Beside a palletizing robot's forearm runs a tie rod that keeps the gripper level; this part is its long middle piece. The rod's joints are 1600 mm apart. A threaded end piece sits at each end, and the faces against which the two end pieces stop are 1316 mm apart. They will be turned to suit this part, may enter it by up to 24 mm, and never need to come off.

It pulls with up to 4.2 kN, and hard braking may briefly reverse that. Its centreline lies 25 mm from the forearm's flank, which it mustn't touch. Any stretch tilts the load. Yearly need: 200.

A tube gives the most resistance to buckling for its weight. I take standard S355 tube, 33.7 x 3.2 mm, sawn to 1316 mm. Its radius of 16.9 mm leaves 8 mm to the forearm.

In tension, 4.2 kN on 307 mm² is 14 MPa, and the tube stretches by 4,200 x 1,316 / (307 x 210,000) = 0.09 mm. In compression it would buckle at π² x 210,000 x 36,000 / 1,600² = 29 kN, seven times the load.

The end pieces are welded on, which suits this steel and leaves no thread in the thin wall. Welding the second one would trap hot air, which blows through the molten seam. A 3 mm vent in one wall lets it out. It sits 60 mm from one end, clear of the end piece inside.

The part in CadQuery (millimetres):

```python
"""Front rod."""

import cadquery as cq

FOREARM = 1600
ROD_D = 33.7
ROD_WALL = 3.2
ROD_VENT = 3
PLUG_LONG = 45
LOCK_NUT = 10
EYE_SHANK = 52
YOKE_LONG = 122

YOKE_SHANK = YOKE_LONG + 2 * LOCK_NUT


def rod_tube(length):
    tube = cq.Workplane("XY").circle(ROD_D / 2).circle(ROD_D / 2 - ROD_WALL).extrude(length)
    vent = cq.Workplane("YZ", origin=(0, 0, 60)).circle(ROD_VENT / 2).extrude(ROD_D)
    return tube.cut(vent)  # vent for welding


result = rod_tube(FOREARM - EYE_SHANK - YOKE_SHANK - 2 * PLUG_LONG)
```
